The flexible gear of a 100:1 strain wave reducer: an oval bearing springs its mouth while the other end turns the output. Heights from the output's flat seat.

- Bearing: 61.3 across, 9 wide, centred at 28.3. It moves the rim 0.25 out and in, twice a turn, at 2,000 rpm.
- Fixed ring: 202 internal teeth, tips 63.52, roots 64.55, flanks leaning 23° with crowns of radius 0.5 from 63.96 to the tips, from 20.5 to 33. Behind it the bore is 67.
- Output: 19.99 pilot, eight M6 screws on a 34 circle, four 4 m6 dowels on a 27 circle, each midway between two screws, tight in this part too.
- A loose plate under the screw heads, 44 across.
- Torque 67 Nm rated, 157 at each start, 289 for a moment.
- The shop's gear cutters make straight involutes only, module 0.3, 14.5°.

Thin enough to flex, yet stiff in torsion: that makes a cup with a 0.3 wall and a 0.4 floor. At 289 Nm the floor beside the boss carries 289,000/(2π × 23² × 0.4) = 217 MPa in shear.

I use 42CrMo4 bar, tempered before cutting, because a wall this thin would distort in a furnace. The outside is finished while the piece is thick. Then it is bored in full-wrap jaws, drilled, hobbed and tumbled.

There are 200 teeth, 10 long, ending at the mouth. A shift of 5.4 modules lifts them clear of the 61.3 bore and leaves 0.6 mm under the roots. The cup leans from its floor as it flexes, so the tips fall 0.14 toward the inner end to meet the ring along their length.

The boss is 3 thick with a 20 H6 bore, and its dowel holes are 0.01 under size. Radii blend the floor into wall and boss.

CAD program (build123d, mm):

```python
"""Flexspline. The cup as it is made, round. +Z points to the mouth, and the output's flat seat is at z = -30.5."""

from math import acos, cos, degrees, pi, radians, sin, tan
from build123d import *

EDGE = 0.3  # broken edges and small lead-ins
LEAD_IN = 0.5
CUP_TEETH = 200
MODULE = 0.3
PRESSURE_ANGLE = 14.5
CUP_SHIFT = 5.4  # modules; lifts the teeth to the size 25 pitch circle, where their flanks lean 23 degrees
CUP_THICKENING = 0.2  # by a hob with thin teeth
CUP_TIP_D = MODULE * (CUP_TEETH + 2 * CUP_SHIFT + 2)
CUP_ROOT_D = MODULE * (CUP_TEETH + 2 * CUP_SHIFT - 2.5)
CUP_FORM_D = CUP_ROOT_D + 0.24  # where the flanks run into the round root
TIP_FALL = 0.14  # the tips are turned to a cone toward the floor, so that every section meets the ring's crowns
TIP_FALL_Z = 1  # where that cone begins
SPIGOT_H = 2.5
HUB_END_Z = 6.5
CUP_BORE = 61.3
CUP_WALL = 0.3
CUP_FLOOR_T = 0.4
CUP_CORNER_R = 1.5
CUP_BLEND_R = 1
CUP_TEETH_Z = SPIGOT_H - 10
CUP_TAPER = 3  # from the teeth down to the wall
BOSS_D = 44
BOSS_T = 3
BOSS_Z = HUB_END_Z - 37
FLOOR_Z = BOSS_Z + BOSS_T
BOSS_BORE = 20  # H6, on the output ring's pilot
CUP_PCD = 34
CUP_SCREWS = 8
CUP_SCREW_ANGLE = 180 / CUP_SCREWS  # so each dowel lies midway between two screws
CUP_HOLE_D = 6.4  # ISO 273 fine
DOWELS = 4
DOWEL_PCD = 27
DOWEL_D = 4
DOWEL_CUP_PRESS = 0.01  # m6 pins are 0.004 to 0.012 over, so the widest reamed hole still grips


def polar(r, angle):
    return r * cos(radians(angle)), r * sin(radians(angle))


def corners(sketch, *points):
    """The corners of a half section that lie at these (radius, height)."""
    return [sketch.vertices().sort_by_distance((*p, 0))[0] for p in points]


def across(angle, d, width):
    """The two ends of a width that lies on diameter d about this angle, anticlockwise."""
    return [polar(d / 2, angle + way * degrees(width / d)) for way in (-1, 1)]


def cup_tooth_width(d):
    """Thickness of the shifted involute tooth at diameter d."""
    alpha = radians(PRESSURE_ANGLE)
    roll = acos(CUP_TEETH * MODULE * cos(alpha) / d)
    half_angle = (pi / 2 + 2 * CUP_SHIFT * tan(alpha) + CUP_THICKENING / MODULE) / CUP_TEETH
    return d * (half_angle + tan(alpha) - alpha - tan(roll) + roll)


def cup_gap():
    """The room between two of the cup's teeth, the first of which lies on +X: involute flanks and a round root."""
    middle = 180 / CUP_TEETH
    rows = (CUP_FORM_D, (CUP_FORM_D + CUP_TIP_D) / 2, CUP_TIP_D + 0.1)
    near, far = zip(*[across(middle, d, pi * d / CUP_TEETH - cup_tooth_width(d)) for d in rows])
    with BuildSketch() as gap:
        with BuildLine():
            ThreePointArc(*near)
            Line(near[-1], far[-1])
            ThreePointArc(*far)
            ThreePointArc(near[0], polar(CUP_ROOT_D / 2, middle), far[0])
        make_face()
    return gap.sketch


def cup_crest():
    """The tips of the cup's teeth as (radius, height), from their inner end to the mouth."""
    return [(CUP_TIP_D / 2 - TIP_FALL, CUP_TEETH_Z), (CUP_TIP_D / 2, TIP_FALL_Z), (CUP_TIP_D / 2, SPIGOT_H)]


wall_r = CUP_BORE / 2 + CUP_WALL
under_z = FLOOR_Z - CUP_FLOOR_T
taper_z = CUP_TEETH_Z - CUP_TAPER
gap = cup_gap()
with BuildPart() as cup:
    with BuildSketch(Plane.XZ) as section:
        Polygon((BOSS_BORE / 2, BOSS_Z), (BOSS_D / 2, BOSS_Z), (BOSS_D / 2, under_z), (wall_r, under_z), (wall_r, taper_z),
                *cup_crest(), (CUP_BORE / 2, SPIGOT_H), (CUP_BORE / 2, FLOOR_Z), (BOSS_BORE / 2, FLOOR_Z), align=None)
        fillet(corners(section, (CUP_BORE / 2, FLOOR_Z)), CUP_CORNER_R)
        fillet(corners(section, (wall_r, under_z)), CUP_CORNER_R + CUP_WALL)
        fillet(corners(section, (BOSS_D / 2, under_z)), CUP_BLEND_R)
        chamfer(corners(section, (BOSS_BORE / 2, BOSS_Z)), LEAD_IN)
        chamfer(corners(section, (BOSS_D / 2, BOSS_Z), (CUP_BORE / 2, SPIGOT_H), (CUP_TIP_D / 2, SPIGOT_H)), EDGE)
    revolve(axis=Axis.Z)
    with Locations((0, 0, FLOOR_Z)):
        with PolarLocations(CUP_PCD / 2, CUP_SCREWS, CUP_SCREW_ANGLE):
            Hole(CUP_HOLE_D / 2)
        with PolarLocations(DOWEL_PCD / 2, DOWELS):
            Hole((DOWEL_D - DOWEL_CUP_PRESS) / 2)
    with BuildSketch(Plane.XY.offset(taper_z)), PolarLocations(0, CUP_TEETH):
        add(gap)
    extrude(amount=SPIGOT_H - taper_z + 1, mode=Mode.SUBTRACT)

result = cup.part
```
